On a moving lift beam, a small steel shelf holds a junction box and the end of an energy chain. It needs a support.

- The beam's top is 60 mm wide with rounded edges, so only the middle 44 mm is flat.
- The shelf is a 5 mm plate, 230 x 90 mm. Its underside lies 45 mm above the beam.
- The shelf reaches out to one side. Its near edge is 20 mm past the beam's centreline on the other side.
- Box, chain and cables pull down with about 50 N, 160 mm out from the beam's centreline.
- The lift starts and stops all day.
- The support is permanent, and 40 are needed a year.

The load is small but hangs well to one side, so the stand needs width more than wall. A 45 mm length of 40 x 40 x 2 square tube in S235 does it, sawn square and welded at both ends.

The beam decides the 40 mm. It sits on the 44 mm flat with 2 mm to spare each side, so the weld doesn't have to bridge a gap at the rounded edges. Its side also comes flush with the near edge of the shelf.

The moment is 50 N x 160 mm = 8 N m. With a modulus of about 3500 mm³ the tube sees 2.3 MPa, so starts and stops don't matter.

Nothing is drilled, since both neighbours are welded to it.

The part in OpenSCAD (millimetres):

```openscad
// Shelf stand, drawn about its middle: the beam's top is at z = -22.5, the shelf's underside at z = 22.5.

$fn = 96;

LIFT_TUBE = [60, 120, 4];
LIFT_Z = 2540;
LIFT_TOP = LIFT_Z + LIFT_TUBE[1] / 2;
STAND_TUBE = [40, 40, 2];  // width, height, wall
CARRIER_Z = 2645;

length = CARRIER_Z - LIFT_TOP;

function corner_radius(section) = min(2 * section[2], 12);

module rounded_rectangle(w, h, r) {
    offset(r = r)
        square([w - 2 * r, h - 2 * r], center = true);
}

module box_tube(section) {
    w = section[0];
    h = section[1];
    wall = section[2];
    difference() {
        rounded_rectangle(w, h, corner_radius(section));
        rounded_rectangle(w - 2 * wall, h - 2 * wall, corner_radius(section) - wall);
    }
}

linear_extrude(height = length, center = true)
    box_tube(STAND_TUBE);
```
